- Closes one side of a robot's forearm over a belt drive. Both sides take the same part: 800 a year.
- Datum: the wrist axis, on the forearm's flat side face. The face ends round it at a radius of 58, and runs back 400, where it has narrowed to about 60.
- To be covered: a 95 bore round the axis, and a recess 88 high from 124 to 334 behind it.
- M4 threads, 9 deep: on the middle line 51.5 ahead and 391 behind; at ±50 height 12 behind; at ±50.5, 132 and 255 behind; at ±32, 362 behind.
- Inside: pulleys 37 across at the axis and 175 or 275 behind it. Shaft ends stand 16 out of the face.
- Seal: flat rubber gasket, 1 thick, squeezed to 0.8.
- IP54; knocks in use. Its weight burdens the arm.

A long shallow shell with a closed rim suits sand casting in A356: light, and stiff enough to press a gasket evenly between screws.

The outline is 454 long and 114 high at most, and symmetrical about its middle line, so it fits either side. The rim is about 11 wide and faced flat for the gasket. The shell stands 21 high with 17 of room inside. With the gasket that puts the ceiling 17.8 from the forearm, 1.8 above the shaft ends. The crown is 4 thick, the sloping flanks a little more.

The ten M4 screws sit in counterbores 15 deep. That leaves 6 under the heads, and an M4 x 14 reaches 7 into its thread. The sloping shell alone would leave only about 1 of wall between some counterbores and the room, so a boss of 16 stands inside round each and keeps 4 of wall. The bosses widen toward the crown by 1.5 degrees of draft. Four M3 threads in the crown take a name plate; their screws keep them shut.

The part in CadQuery (millimetres):

```python
"""Side cover. The wrist axis is at x = 800, and x runs ahead; the rim lies on z = 0, with the crown up."""

import math
import cadquery as cq

FOREARM_L = 800  # from the origin ahead to the wrist axis
DRAFT = 1.5  # on all castings
CLEARANCE = {3: 3.4, 4: 4.5, 5: 5.5, 6: 6.6, 8: 9, 10: 11, 12: 13.5, 16: 18}  # ISO 273, medium; M16 has 17.5 there
SINK = {3: 6.5, 4: 8, 5: 10, 6: 11, 8: 15, 10: 18, 12: 20, 16: 32}  # counterbores and spot faces


def grid(us, vs):
    return tuple((u, v) for u in us for v in vs)


def both(size):
    return (-size, size)


COVER_LINE = [(402, 0), (408, 18), (432, 37), (482, 51), (560, 56), (680, 57), (FOREARM_L, 56)]  # half the outline; a half round ends it
COVER_STEPS = [(0, 0), (5, 0.4), (17, 13), (21, 23)]  # height, inset
COVER_ROOM_STEPS = [(-4, 10.5), (11, 13), (17, 25)]
COVER_SPOTS = ((409, 0), (FOREARM_L + 51.5, 0)) + grid([438], both(32)) + grid([545, 668], both(50.5)) + grid([FOREARM_L - 12], both(50))
COVER_BOSS_R = 8  # inside the cover, round each counterbore
CROWN_SPOTS = grid((490, 760), both(24))  # for a name plate; shut by their screws


def cover_shell(steps):
    """A loft through the cover's outline, drawn in at each height."""
    wires = []
    for z, inset in steps:
        (nose, _), (centre, radius) = COVER_LINE[0], COVER_LINE[-1]
        half = [(x + inset * (centre - x) / (centre - nose), v * (1 - inset / radius)) for x, v in COVER_LINE]
        flanks = [
            cq.Edge.makeSpline(
                [cq.Vector(x, way * v, z) for x, v in half],
                tangents=[cq.Vector(0, way, 0), cq.Vector(1, 0, 0)],
                parameters=[0, 20, 51, 103, 181, 301, 421],
                scale=False,
            )
            for way in (1, -1)
        ]
        end = cq.Edge.makeThreePointArc(
            cq.Vector(centre, radius - inset, z),
            cq.Vector(centre + radius - inset, 0, z),
            cq.Vector(centre, inset - radius, z),
        )
        wires.append(cq.Wire.assembleEdges([*flanks, end]))
    return cq.Workplane(obj=cq.Solid.makeLoft(wires, True))


def cover_bosses():
    (bottom, _), *_, (top, _) = COVER_ROOM_STEPS
    height = top - bottom
    boss = cq.Solid.makeCone(COVER_BOSS_R, COVER_BOSS_R + height * math.tan(math.radians(DRAFT)), height)
    return (
        cq.Workplane("XY", origin=(0, 0, bottom))
        .pushPoints(COVER_SPOTS)
        .eachpoint(lambda loc: boss.moved(loc), useLocalCoordinates=True)
    )


cover = (
    cover_shell(COVER_STEPS)
    .cut(cover_shell(COVER_ROOM_STEPS).cut(cover_bosses()))
    .faces(">Z")
    .workplane(origin=(0, 0, COVER_STEPS[-1][0]))
    .pushPoints(COVER_SPOTS)
    .cboreHole(CLEARANCE[4], SINK[4], COVER_STEPS[-1][0] - 6)
    .pushPoints(CROWN_SPOTS)
    .hole(3, 6)
)

result = cover
```
